This is the hand of an upright dial vacuum gauge. It shows the reading over 264.6° and carries a pin that works two electrical contacts.

Measure from the hand's axis and its back face. It sits on a brass hub with a 5 mm shoulder and a 3.52 mm seat, whose rim is spread over the hand's front. The contact pin is plastic, 18.5 mm tall, about 2.6 mm across at its foot and 0.1 g; it stands on the front at 12.3 mm radius, with a 1.6 mm stud through the hand. It feels up to 0.01 N.

The scale's ticks run from 38.5 to 44 mm radius, with 5.4° to each 2 kPa. At zero the hand rests against a stop pin at 38.5 mm radius, whose side is 0.5 mm from the zero line. The dial lies 1.7 mm behind the hand and an insulator 3 mm in front of its back. Screw heads below the axis limit the tail to 25 mm radius.

Torque is scarce: 0.033 N mm per kPa. Annual quantity 20,000.

Because the gauge stands upright, any imbalance shifts the reading: 1 g mm is 0.0098 N mm, or 0.0098 / 0.033 = 0.3 kPa. So the hand must be light and nearly balanced, with the contact pin counted in.

It is blanked from 0.5 mm aluminium and weighs about 0.3 g; brass would weigh three times as much. The tail widens to about 10 mm and ends at 19.5 mm radius, inside the screw heads. With a small rivet in the 1.6 mm hole at 15 mm, it offsets most of the weight of needle and pin.

The needle is 1 mm wide from 33 mm radius to its end at 42 mm, among the ticks. Its edge meets the stop with its centreline on zero, and its width covers only about 0.5 kPa.

A 9 mm disc backs the hub's shoulder, and a 4.8 mm pad gives the pin's foot full support. The 3.5 mm hub hole is reamed after blanking for a tight fit on the seat. Black paint makes the hand stand out on a light scale.

CAD program (build123d, mm):

```python
"""Pointer."""

from build123d import *

SEAT_D = 3.5
POINTER_T = 0.5
POINTER_R = 42
NEEDLE_W = 1
BALANCE_R = 15
PEG_STUD = 1.6
DRIVE_R = 12.3
reamed = True

half = [(-18, 5.5), (-19.5, 0), (-8, 2), (0, 2), (17, 1.5), (33, NEEDLE_W / 2), (POINTER_R, NEEDLE_W / 2)]
upper = [half[0], *half[2:]]
with BuildPart() as pointer:
    with BuildSketch() as outline:
        Polygon(half[1], *[(x, -y) for x, y in upper], *upper[::-1], align=None)
        fillet(outline.vertices().filter_by(lambda v: v.X < -1), 1.2)
        Circle(4.5)
        with Locations((DRIVE_R, 0)):
            Circle(2.4)
    extrude(amount=POINTER_T)
    for x, d in [(DRIVE_R, PEG_STUD + 0.1), (-BALANCE_R, 1.6)] + [(0, SEAT_D)] * reamed:
        with Locations((x, 0)):
            Hole(d / 2)

result = pointer.part
```
